Painted plastic housings are laid on a machined aluminium table while a robot drives screws into them. They need a bed that does not mark them. Datum: middle of the table, x right, y rearward, mm.

- Table: 160 × 180 × 8, with M5 threads right through it on a grid, x in steps of 23 from 0, y at ±15, ±45 and ±75.
- The table's own four countersunk screws, heads 11.2 across, at (±56, ±30), must stay in reach with the bed in place.
- The work rests on x −45 to 5, y −70 to 60; nothing may stand proud there.
- The bed may raise the work by 6 at most.
- The screwdriver presses with up to about 50 N.
- Changed by the customer with one hex key.
- 300 a year.

Acetal is far softer than aluminium, slides easily and does not shed, so the bed is cut from 4 mm acetal sheet on a mill.

Four millimetres is what the fastening needs: an M5 countersunk head sinks about 3 mm and ends flush with the surface. Two of these screws go into grid threads at (−23, ±45), far enough apart to keep the plate from turning, and one key fits both.

The left edge draws in to x −50 at y ±30. This leaves the table's screw heads only just free, the front one by 0.1 mm, so the table can come off with the bed still on it. The right edge stays inside x 24, well clear of the other two heads; it runs in a shallow wave.

Corners are rounded to 8 mm, which a large cutter can follow in one pass.

CAD program (build123d, mm):

```python
"""Nest plate."""

from build123d import *

UP = (0, 0, 1)
CUT = Mode.SUBTRACT
CLEARANCE = {3: 3.4, 4: 4.5, 5: 5.5, 6: 6.6, 8: 9.0}
NEST_T = 4
NEST_SCREWS = [(-23, -45), (-23, 45)]


def level(points, z):
    return [(p[0], p[1], z) for p in points]


def facing(point, way):
    return Location(Plane(point, z_dir=way))


PLANES = {"x": Plane.YZ, "y": Plane.XZ, "z": Plane.XY}


def prism(axis, corners, span, r=0.0, mode=Mode.ADD):
    """An outline extruded along an axis; a corner's third number is its own radius."""
    plane = PLANES[axis].offset(-span[1] if axis == "y" else span[0])
    with BuildSketch() as outline:
        Polygon(*[c[:2] for c in corners], align=None)
        for c in corners:
            if radius := (c[2] if len(c) > 2 else r):
                fillet(outline.vertices().sort_by_distance((*c[:2], 0))[0], radius)
    extrude(plane * outline.sketch, amount=span[1] - span[0], dir=plane.z_dir, mode=mode)


def rods(points, way, d, length, mode=Mode.ADD):
    with Locations(*[facing(p, way) for p in points]):
        Cylinder(d / 2, length, align=(Align.CENTER, Align.CENTER, Align.MIN), mode=mode)


def holes(points, face, d, depth):
    """Holes that start in a face which looks along `face`."""
    rods(points, -Vector(face), d, depth, CUT)


def sink(points, face, d, mouth):
    with Locations(*[facing(p, -Vector(face)) for p in points]):
        Cone(mouth / 2, d / 2, (mouth - d) / 2, align=(Align.CENTER, Align.CENTER, Align.MIN), mode=CUT)


def countersunk(points, face, m, through):
    holes(points, face, CLEARANCE[m], through)
    sink(points, face, CLEARANCE[m], 2.24 * m)


with BuildPart() as nest:
    prism("z", [(-53, -86), (22, -86), (22, -60), (12, -34), (24, 2), (9, 28), (24, 52), (24, 76), (-56, 76), (-50, 30), (-56, -5), (-50, -30), (-59, -60)], (0, NEST_T), 8)
    countersunk(level(NEST_SCREWS, NEST_T), UP, 5, NEST_T)

result = nest.part
```
